Oil is poured into a welded compressor capsule through a port in its side, which is then closed for the machine's life.

- Capsule wall: mild steel tube, 152.4 mm outside diameter and 4.76 mm thick, with a 19 mm radial hole. Nothing may stand out inside the tube.
- Closure: a G1/4 screw plug to DIN 908 with 12 mm of thread below its collar, on a copper ring 18 × 14 × 1.5 mm.
- Pressure: 26 bar at most in service; no yielding at 39 bar. Helium must not leak.
- Contents: hot helium and polyglycol oil. The outside is painted.
- A coded pressure welder is available.
- Make 150 a year.

The 4.76 mm wall holds fewer than four turns of G1/4 thread, so the port needs a boss. I turn it from S235 bar, which welds soundly to the mild steel tube.

A 3.5 mm spigot, 18.9 mm in diameter, centres the boss in its hole and ends 1.3 mm short of the tube's inner face. The 22.2 mm shoulder is flat and the tube is round, so it rests on the outside of the tube only at two places in line with the tube's axis, and stands up to 0.8 mm off at the sides. The weld runs round it, with enough filler wire to close that gap.

The boss stands 13 mm high. With the copper ring in place, the plug's tip stops 2.5 mm above the tube, so the plug does not depend on the turns beside the weld. The end face is wider than the 18 mm ring and supports all of it.

At 39 bar the 4.5 mm wall round the thread sees 3.9 × 13.2 / (2 × 4.5) = 6 MPa. Leak-tightness, not strength, is what the weld must be tested for.

The part in OpenSCAD (millimetres):

```openscad
// Filler boss.

$fn = 96;

eps = 0.01;

G14 = [13.157, 1.337];

// the sump is filled to the lower edge of its bore
filler_d = 22.225;
filler_h = 13;
filler_spigot = 19;
filler_foot = -3.5;

rim = 0.5;  // chamfer of the outer rims

module boss(d, z0, z1) {
    translate([0, 0, z0])
        cylinder(d = d, h = z1 - z0);
}

module bore(d, z0, z1) {
    boss(d, z0 - eps, z1 + eps);
}

// The boss and its spigot, with both outer rims chamfered
module body() {
    r = filler_d / 2;
    spigot_r = (filler_spigot - 0.1) / 2;

    rotate_extrude()
        polygon([
            [0, filler_foot],
            [spigot_r - rim, filler_foot],
            [spigot_r, filler_foot + rim],
            [spigot_r, 0],
            [r, 0],
            [r, filler_h - rim],
            [r - rim, filler_h],
            [0, filler_h]
        ]);
}

difference() {
    body();
    bore(G14[0], filler_foot, filler_h);
}
```
